When this drone's wing folds, its hand turns about 70 degrees and must draw the innermost finger along by about 40. A short link joins the two; 10 are needed a year.

It runs between two 2 mm steel pins, 14.9 mm apart. One is on the hand, 6.5 mm from the hand's pivot, and the other on the finger, 11 mm from the finger's pivot. Each pin crosses a slot 1.9 mm wide, which the link must enter. The hand's barrel leaves 2.9 mm free round the centre of its pin.

The finger's inertia gives about 1 N, but the pull of the cloth is not known: allow 20 N, either way, 4.5 times a second. The pins are greased.

With the pins and slots given, the material and the ends remain to be settled. I choose 1.5 mm phenolic laminate, which has 0.2 mm on each side in the slots and runs easily on greased steel pins at this light load.

The ends have 2.2 mm radius, so they clear the hand's barrel by 0.7 mm. With the wing folded, the link's side passes the barrel with 0.5 mm to spare. Beside each hole that leaves (4.4 - 2.03) x 1.5 = 3.6 mm² of board. At 20 N the stress is under 6 MPa, and the pressure on the pin about 7 MPa.

The sides are straight and parallel. At 14.9 mm length the link is too stubby to buckle, so a waist would save almost nothing. The holes are 2.03 mm, for a free but close fit, since play here shows up enlarged at the finger's tip. The link is routed from board and is the same for both wings.

The part in build123d (millimetres):

```python
"""Finger link. Closes the inner finger at a little over half the hand's rate"""

from math import acos, atan2, cos, degrees, dist, radians, sin
from build123d import *

def polar(length, angle, start=(0, 0)):
    return (start[0] + length * cos(radians(angle)), start[1] + length * sin(radians(angle)))


def heading(a, b):
    return degrees(atan2(b[1] - a[1], b[0] - a[0]))


THIN = 1.5
PIN = 2  # at the wing's hinges: headed pins with E-clips, and knurled pins in the printed pieces
SEAT = 0.02
PLAY = 0.03
FREE = PIN + PLAY
LEAD_IN = 0.3
FINGER_PIVOT = (-14, 0)
HAND_TAIL = polar(6.5, 235)
FINGER_TAIL = polar(11, 250, FINGER_PIVOT)


def figure(runs):
    """A face from its runs of outline in turn: two points are a line, three an arc."""
    edges = [Edge.make_line(*run) if len(run) == 2 else Edge.make_three_point_arc(*run) for run in runs if dist(run[0], run[-1]) > 1e-6]
    face = Face(Wire(edges))
    return Sketch([face if face.normal_at().Z > 0 else -face])


def lever(a, ra, b, rb):
    """Two circles and the tangents between them."""
    way, lean = heading(a, b), degrees(acos((ra - rb) / dist(a, b)))
    heel = [polar(ra, way + lean, a), polar(-ra, way, a), polar(ra, way - lean, a)]
    toe = [polar(rb, way + s * lean, b) for s in (-1, 0, 1)]
    return figure([heel, [heel[2], toe[0]], toe, [toe[2], heel[0]]])


def holes(d, *centres):
    with Locations(*centres):
        Circle(d / 2, mode=Mode.SUBTRACT)


def lead_in(d, mouth, way):
    with Locations(Plane(mouth, z_dir=way)):
        Cone(d / 2 + LEAD_IN, d / 2 - LEAD_IN, 2 * LEAD_IN, align=(Align.CENTER, Align.CENTER, Align.MIN), mode=Mode.SUBTRACT)


def plate(sketch, thickness, *seats, faces=(1,), tight=SEAT):
    """A flat piece, centred on z = 0, so that turned over it serves the other side. Its bearings go in from those faces."""
    with BuildPart() as piece:
        extrude(sketch.sketch, thickness / 2, both=True)
        for kind, centre in seats:
            drill(kind[1] - tight, (*centre, -thickness), (0, 0, 1), 2 * thickness)
            for face in faces:
                lead_in(kind[1] - tight, (*centre, face * thickness / 2), (0, 0, -face))
    return piece.part


def barrel(d, start, way, length, mode=Mode.ADD):
    with Locations(Plane(start, z_dir=way)):
        Cylinder(d / 2, length, align=(Align.CENTER, Align.CENTER, Align.MIN), mode=mode)


def drill(d, start, way, depth, point=False):
    barrel(d, start, way, depth, Mode.SUBTRACT)
    if point:
        with Locations(Plane(Vector(start) + Vector(way) * depth, z_dir=way)):
            Cone(d / 2, 0, 0.3 * d, align=(Align.CENTER, Align.CENTER, Align.MIN), mode=Mode.SUBTRACT)


length = dist(HAND_TAIL, FINGER_TAIL)
end = 2.2
eye = FREE
thickness = THIN

with BuildSketch() as sketch:
    add(lever((0, 0), end, (length, 0), end))
    holes(eye, (0, 0), (length, 0))

result = plate(sketch, thickness)
```
